- Upper shell of a hand-held radio console. It holds the control panel, gives both hands a grip, and protects the controls if the console lands face down.
- Heights are from the seam with the lower shell, which is 226 x 144 there with 16 mm corners and a locating lip 1.3 thick and 2 high. A foam cord round the lip, 1.6 thick and squeezed to 1.1 under this part's lower edge, seals the seam.
- Panel: 222.5 x 140.5 x 2, its face at 20, on a gasket squeezed to 1 mm. Screws of 2.9 mm on 196 x 114 hold the panel from above and the lower shell from below.
- Joysticks at x ±72 reach up to 65; stop button and toggles on the far side reach 47.
- Two belt brackets on the operator's side, at x ±61, 7 up, each with two screws 26 apart. The console weighs about 1.1 kg.
- Gloved fingers need 35 mm of height under the grips.
- Rain must neither get inside nor stand on the panel.
- 200 a year.

Grips and protection can be one piece: a raised rail whose ends are the handles. It is moulded in PC-ABS together with the band that holds the panel.

The rail's ends rise to 86, which is 21 mm above the joysticks, so a flat floor meets the rail first. On the far side it dips to 48, still just above stop button and toggles. On the operator's side it dips to 36.

Side windows 44 mm high let gloved fingers through. The two mould halves shut against each other in these windows, so the mould needs no slides. The grips are 22 mm wide and cored from below to walls of about 2.5 mm, with finger hollows beneath.

The panel lies on a ledge with four small stops, which set the gasket's squeeze. The screw holes from above and below are blind, with 2 mm of plastic between them, so water can't run through from one to the other. Two 3 mm drains through the far rim empty the panel. Drains and belt-screw holes are drilled after moulding.

The model, in FreeCAD:

```python
"""Console guard. z = 0 is the underside of the lower shell, so the seam lies at z = 60; the operator is at -y."""

import math
import FreeCAD as App
import Part
from FreeCAD import Vector

SHEET = 2
TUB_SIZE = (226, 144)
TUB_R = 16
TUB_WALL = 3
SEAM_Z = 60
GUARD_WALL, DRAFT, FLARE, FLARE_Z, RIM_Z, FACE_Z = 3.5, 1, 2, 74, 84, 80
BOW_Z, BOW_LEAN, BOW_IN, BOW_OUT, BOW_EDGE, POST_X, WINDOW_R = (128, 146), 7, 122, 144, 1.5, 85, (4, 12)
SADDLE_X, SADDLE_Z = (44, 62), (96, 108)
BOSS_GRID = (196, 114)
BOSS_D = 6
TAPPING_PILOT = 2.3
SEAM_LIP, BOW_WALL = (1.3, 2), 2.5
GASKET_GAP = 1
GASKET_STOP = 6
LEDGE_PAD = 14
LEDGE_OPENING, LEDGE_OPENING_Y = (214, 128, 26), 2
GASKET_Z, BOSS_WEB_Z = FACE_Z - SHEET - GASKET_GAP, (67.5, 69.5)
DRAIN_X, DRAIN_D, BELT_PILOT_DEEP = 70, 3, 6.8  # two holes drain the panel through the back rim; the belt screws' holes are blind
BELT_X = 61
BELT_Z = 67
BELT_SCREWS = 26
BOTH = (1, -1)


def outline(corners):
    """A closed wire around corners, each a point and its radius."""
    bends = []
    for i, (point, r) in enumerate(corners):
        back = (corners[i - 1][0] - point).normalize()
        ahead = (corners[(i + 1) % len(corners)][0] - point).normalize()
        half = back.getAngle(ahead) / 2
        reach = r / math.tan(half)
        middle = point + (back + ahead).normalize() * (r / math.sin(half) - r)
        bends.append((point + back * reach, middle, point + ahead * reach, r))
    edges = []
    for i, (start, middle, end, r) in enumerate(bends):
        if r:
            edges.append(Part.Arc(start, middle, end).toShape())
        edges.append(Part.LineSegment(end, bends[(i + 1) % len(bends)][0]).toShape())
    return Part.Wire(edges)


def rounded(size, r, z, y=0):
    """A rounded rectangle at height z, centred on (0, y)."""
    signs = ((1, 1), (-1, 1), (-1, -1), (1, -1))
    return outline([(Vector(i * size[0] / 2, y + j * size[1] / 2, z), r) for i, j in signs])


def slot(length, width, at, z):
    """A slot along y at height z."""
    x, y = at
    r, half = width / 2, (length - width) / 2
    a, b = Vector(x + r, y + half, z), Vector(x - r, y + half, z)
    c, d = Vector(x - r, y - half, z), Vector(x + r, y - half, z)
    return Part.Wire([
        Part.Arc(a, Vector(x, y + half + r, z), b).toShape(),
        Part.LineSegment(b, c).toShape(),
        Part.Arc(c, Vector(x, y - half - r, z), d).toShape(),
        Part.LineSegment(d, a).toShape(),
    ])


def bore(d, z0, z1, at=(0, 0)):
    """A cylinder along z between two heights."""
    return Part.makeCylinder(d / 2, z1 - z0, Vector(*at, z0))


def grid(size, centre=(0, 0)):
    return [(centre[0] + i * size[0] / 2, centre[1] + j * size[1] / 2) for i in BOTH for j in BOTH]


def blind_hole(d, depth, point, way):
    """A hole with the drill's cone, from point along way."""
    hole = Part.makeCylinder(d / 2, depth, point, way)
    return hole.fuse(Part.makeCone(d / 2, 0, 0.3 * d, point + way * depth, way))


def tapered(size, r, z0, z1, angle):
    """A rounded block that has size at z0 and narrows by angle toward z1."""
    grow = -abs(z1 - z0) * math.tan(math.radians(angle))
    return Part.makeLoft([rounded(size, r, z0), rounded([v + 2 * grow for v in size], r + grow, z1)], True, True)


def flared(out0, z0, out1, z1):
    """The console's outline, grown by out0 at z0 and by out1 at z1."""
    return tapered([v + 2 * out0 for v in TUB_SIZE], TUB_R + out0, z0, z1, math.degrees(math.atan2(out0 - out1, abs(z1 - z0))))


def post(d, z0, z1, at):
    """A drafted pin that is d across at its free end z1."""
    return Part.makeCone(d / 2 + drawn(z1 - z0), d / 2, abs(z1 - z0), Vector(*at, z0), Vector(0, 0, z1 - z0))


def drawn(height):
    return abs(height) * math.tan(math.radians(DRAFT))


RIM_OUT = drawn(FLARE_Z - SEAM_Z) + FLARE + drawn(RIM_Z - FLARE_Z - FLARE)
BOW_X, BOW_Y = TUB_SIZE[0] / 2 - TUB_R, TUB_SIZE[1] / 2 + RIM_OUT + BOW_LEAN  # where the bows begin to curve; their half width
BELT_HOLES = [side * BELT_X + k * BELT_SCREWS / 2 for side in BOTH for k in BOTH]


def bow_block(x, y, angle=-DRAFT):
    return tapered((2 * x, 2 * y), x - BOW_X, BOW_Z[0], BOW_Z[1], angle)


def guard_body():
    """The guard's outside: a band, a lip, and a funnel that carries the bows clear of the band."""
    low = drawn(FLARE_Z - SEAM_Z)
    steps = [(0, SEAM_Z), (low, FLARE_Z), (low + FLARE, FLARE_Z + FLARE), (RIM_OUT, RIM_Z), (RIM_OUT + BOW_LEAN, BOW_Z[0])]
    parts = [flared(*below, *above) for below, above in zip(steps, steps[1:])]
    return bow_block(BOW_OUT, BOW_Y).multiFuse(parts).removeSplitter()


def guard_room():
    """The room above the panel."""
    rim, ledge = RIM_OUT - GUARD_WALL, GASKET_Z
    parts = [flared(rim - drawn(RIM_Z - ledge), ledge, rim, RIM_Z), flared(rim, RIM_Z, rim + BOW_LEAN, BOW_Z[0])]
    return bow_block(BOW_IN, BOW_Y - GUARD_WALL).multiFuse(parts).removeSplitter()


def ledge_opening(z):
    opening = Part.Face(rounded(LEDGE_OPENING[:2], LEDGE_OPENING[2], z, LEDGE_OPENING_Y)).extrude(Vector(0, 0, TUB_WALL))
    for x, y in grid(BOSS_GRID):
        pad = Part.makeCylinder(LEDGE_PAD / 2, TUB_WALL, Vector(x, y, z))
        if x < 0:  # keeps the cylinder's seam out of the opening
            pad.rotate(Vector(x, y, z), Vector(0, 0, 1), 180)
        opening = opening.cut(pad)
    return opening


DRAINS = [(side * DRAIN_X, TUB_SIZE[1] / 2 + RIM_OUT, FACE_Z + 1) for side in BOTH]
drilled = True

grip, (low, top), under = (BOW_OUT + BOW_IN) / 2, BOW_Z, GASKET_Z - TUB_WALL

# the bows are cored from below
hollow = tapered((2 * (BOW_OUT - BOW_WALL), 2 * (BOW_Y - BOW_WALL)), BOW_OUT - BOW_WALL - BOW_X, low, top - TUB_WALL, DRAFT)
hollow = hollow.cut(bow_block(BOW_IN + BOW_WALL, BOW_Y - GUARD_WALL + BOW_WALL, -2 * DRAFT))
hollow = hollow.cut(Part.makeBox(2 * (BOW_X + 21), 2 * BOW_Y, top - low, Vector(-BOW_X - 21, -BOW_Y, low)))

guard = guard_body().cut(guard_room())
guard = guard.makeFillet(BOW_EDGE, [e for e in guard.Edges if e.CenterOfMass.z > top - 0.01])

for way, saddle in zip(BOTH, SADDLE_Z):
    half = [(SADDLE_X[0], saddle, 16), (SADDLE_X[1], top + 0.5, 26), (BOW_X, top + 0.5, 0), (BOW_X, top + 10, 0)]
    corners = half + [(-x, z, r) for x, z, r in half[::-1]]
    dip = Part.Face(outline([(Vector(x, 0, z), r) for x, z, r in corners]))
    guard = guard.cut(dip.extrude(Vector(0, -way * 2 * BOW_Y, 0)))

for side in BOTH:
    near, far = side * POST_X, side * (POST_X + 100)
    corners = [(near, RIM_Z, WINDOW_R[0]), (far, RIM_Z, WINDOW_R[0]), (far, low, WINDOW_R[1]), (near, low, WINDOW_R[1])]
    window = Part.Face(outline([(Vector(x, -2 * BOW_Y, z), r) for x, z, r in corners]))
    guard = guard.cut(window.extrude(Vector(0, 4 * BOW_Y, 0)))

guard = guard.removeSplitter()
guard = guard.cut(hollow)
guard = guard.cut(flared(-TUB_WALL, SEAM_Z, -TUB_WALL - drawn(under - SEAM_Z), under))
guard = guard.cut(flared(SEAM_LIP[0] + 0.2 - TUB_WALL, SEAM_Z, SEAM_LIP[0] + 0.2 - TUB_WALL, SEAM_Z + SEAM_LIP[1] + 0.3))
guard = guard.cut(ledge_opening(under))  # leaves a ledge under the panel

for at in grid(BOSS_GRID):  # each screw's hole is blind
    guard = guard.fuse(post(GASKET_STOP, GASKET_Z, FACE_Z - SHEET, at))
    guard = guard.fuse(post(BOSS_D, under, SEAM_Z, at))
    guard = guard.cut(bore(TAPPING_PILOT, SEAM_Z, BOSS_WEB_Z[0], at))
    guard = guard.cut(bore(TAPPING_PILOT, BOSS_WEB_Z[1], FACE_Z, at))

# ribs for the belt screws
rib_end = SEAM_Z + SEAM_LIP[1] + 0.5
slim = 2 * drawn(under - rib_end)
for x in BELT_HOLES:
    at = (x, 5.2 - TUB_SIZE[1] / 2)
    rib = Part.makeLoft([slot(9, BOSS_D - 0.8, at, under), slot(9 - slim, BOSS_D - 0.8 - slim, at, rib_end)], True, True)
    guard = guard.fuse(rib)
guard = guard.removeSplitter()

if drilled:
    inward = Vector(0, math.cos(math.radians(DRAFT)), math.sin(math.radians(DRAFT)))
    for x in BELT_HOLES:
        start = Vector(x, -TUB_SIZE[1] / 2 - drawn(BELT_Z - SEAM_Z), BELT_Z)
        guard = guard.cut(blind_hole(TAPPING_PILOT, BELT_PILOT_DEEP, start, inward))
    for at in DRAINS:
        guard = guard.cut(Part.makeCylinder(DRAIN_D / 2, 2 * GUARD_WALL, Vector(*at), Vector(0, -1, 0)))

for side in BOTH:
    for y in (-27, -9, 9, 27):  # finger hollows
        guard = guard.cut(Part.makeCylinder(12, 30, Vector(side * grip + 15, y, low - 9), Vector(-1, 0, 0)))
    for dx in (-4.5, 0, 4.5):  # thumb grooves
        guard = guard.cut(Part.makeBox(1.2, 60, 1.2, Vector(side * grip + dx - 0.6, -30, top - 0.6)))

result = guard.removeSplitter()
Part.show(result)
```
